Design a wheel that has to reach down round a fixed post. Heights are from the gearbox deck, on the wheel's axis.

The post is 7.6 across and 5.9 high, and a bush in it stands up to 6.1. Above the bush sits the pinion your wheel drives: 10 teeth, module 0.3, 25 degrees, shift +0.4, thinned by 0.015, turned down to 3.3 across from 6.1 to 7.9 and left soft there.

Your wheel is driven by a pinion 8.85 away: 13 teeth, module 0.3, 20 degrees, shift +0.7, thinned by 0.015, full teeth from 1.4 to 2.9. Aim for 0.05 backlash.

Other gears turn close by: one below 1.55; one 6.24 across on the driving pinion's axis, from 3.2 up; and a wide one from 8.15 up. Stall load: 46 N at the teeth, 0.32 N m. Speed 890 rpm, greased. 20,000 a year.

The teeth must run low and the drive must come out above the post, so the wheel is a hat: toothed brim, skirt and roof.

The brim has 46 teeth, which complete the 59 that the centres ask for. It is 1.2 wide, starts 1.75 above the deck, and so passes between the gears below and above it. The skirt is 10 across, which clears the neighbouring 6.24 gear by 0.7 and lies inside the tooth roots, so the hob runs out freely. Its 8.2 bore leaves 0.3 round the post.

The roof is 1.8 thick, the full length of the shortened pinion teeth. Its broached hole is 0.01 tight on their flanks.

It is turned from 16MnCr5, broached, hobbed and case-hardened. The hard hole then sizes the soft pinion teeth as the two are pressed together, helped by a 0.2 chamfer.

CAD program (build123d, mm):

```python
"""Wheel 2, brim down. Z = 0 is the brim's lower face, 1.75 above the deck.

Z_BRIDGE and Z_WHEEL_2 are heights from the base of the case, where the deck is at 25.7.
"""

import math
from collections import namedtuple
from build123d import *

LEAD_IN = 0.2
SEAT_LEAD = 0.3
Gear = namedtuple("Gear", "module teeth shift angle backlash topped filled", defaults=(0, 0))
WHEEL_2 = Gear(0.3, 46, -0.7, 20, 0.035)
PINION_2 = Gear(0.3, 10, 0.4, 25, 0.015, 0.15)


def tip_d(gear):
    return gear.module * (gear.teeth + 2 + 2 * gear.shift - 2 * gear.topped)


def root_d(gear):
    return gear.module * (gear.teeth - 2.5 + 2 * gear.shift + 2 * gear.filled)


BUSH_PROUD = 0.2
Z_BRIDGE = 31.6
WHEEL_2_W = 1.2
HAT_D, HAT_BORE, HAT_ROOF, Z_WHEEL_2 = 10, 8.2, 1.8, 27.45
STUB_2 = 3.3
PILOT_2 = 2.6
STUB_PRESS = 0.01
Z_GEAR_2 = Z_BRIDGE + BUSH_PROUD
HAT_H = Z_GEAR_2 + HAT_ROOF - Z_WHEEL_2
CUT = Mode.SUBTRACT


def polar(radius, degrees):
    return radius * math.cos(math.radians(degrees)), radius * math.sin(math.radians(degrees))


def layer(sketch, z0, z1, mode=Mode.ADD):
    """Extrudes a plan between two heights."""
    extrude(Pos(0, 0, z0) * sketch, amount=z1 - z0, dir=(0, 0, 1), mode=mode)


def discs(d, places=((0, 0),)):
    with BuildSketch() as plan:
        with Locations(*places):
            Circle(d / 2)
    return plan.sketch


def turned(points):
    """A half section (radius, height), to be revolved about z."""
    with BuildSketch(Plane.XZ) as section:
        with BuildLine():
            Polyline(*points, close=True)
        make_face()
    return section.sketch


def lead_in(d, places, z, into, size=SEAT_LEAD):
    """Chamfers the mouths of bores that go up (into = 1) or down (-1) from a face at z."""
    for x, y in places:
        cone = turned([(0, z), (d / 2 + size, z), (d / 2, z + into * size), (0, z + into * size)])
        revolve(Pos(x, y) * cone, Axis((x, y, 0), (0, 0, 1)), mode=CUT)


def half_tooth(gear, radius):
    """Half the angle of an involute tooth at a radius, in degrees."""
    pressure = math.radians(gear.angle)
    pitch_r = gear.module * gear.teeth / 2
    thickness = gear.module * (math.pi / 2 + 2 * gear.shift * math.tan(pressure)) - gear.backlash
    roll = math.acos(min(1, pitch_r * math.cos(pressure) / radius))
    return math.degrees(thickness / (2 * pitch_r) + math.tan(pressure) - pressure - math.tan(roll) + roll)


def teeth(gear):
    """A spur gear's outline, with one tooth on +x."""
    root, tip = root_d(gear) / 2, tip_d(gear) / 2
    start = max(root, gear.module * gear.teeth / 2 * math.cos(math.radians(gear.angle)))
    pitch = 360 / gear.teeth
    with BuildSketch() as plan:
        with BuildLine():
            for at in (k * pitch for k in range(gear.teeth)):
                rising, falling = ([polar(r, at + side * half_tooth(gear, r)) for r in (start, (start + tip) / 2, tip)] for side in (-1, 1))
                foot = half_tooth(gear, root)
                ThreePointArc(*rising)
                ThreePointArc(rising[2], polar(tip, at), falling[2])
                ThreePointArc(*falling)
                ThreePointArc(polar(root, at + foot), polar(root, at + pitch / 2), polar(root, at + pitch - foot))
                if start > root:
                    Line(polar(root, at - foot), rising[0])
                    Line(falling[0], polar(root, at + foot))
        make_face()
    return plan.sketch


def socket_points(gear, pilot_d, outer_d, play):
    """The outline of the broach whose hole takes a gear's teeth between two diameters, with play all round."""
    radii = (pilot_d / 2, (pilot_d + outer_d) / 4, outer_d / 2 + play)
    flank = [(r, half_tooth(gear, r) + math.degrees(play / r)) for r in radii]
    tooth = [(r, -a) for r, a in flank] + flank[::-1]
    return [polar(r, k * 360 / gear.teeth + a) for k in range(gear.teeth) for r, a in tooth]


def socket(points):
    with BuildSketch() as plan:
        Polygon(*points, align=None)
    return plan.sketch


SOCKET_2 = socket_points(PINION_2, PILOT_2, STUB_2, -STUB_PRESS)
AXIS = [(0, 0)]

with BuildPart() as wheel:
    layer(teeth(WHEEL_2), 0, WHEEL_2_W)
    layer(discs(HAT_D), WHEEL_2_W, HAT_H)
    chamfer(wheel.edges().group_by(Axis.Z)[-1], LEAD_IN)
    layer(discs(HAT_BORE), 0, HAT_H - HAT_ROOF, CUT)
    layer(socket(SOCKET_2), HAT_H - HAT_ROOF, HAT_H, CUT)
    lead_in(PILOT_2, AXIS, HAT_H, -1, LEAD_IN)

result = wheel.part
```
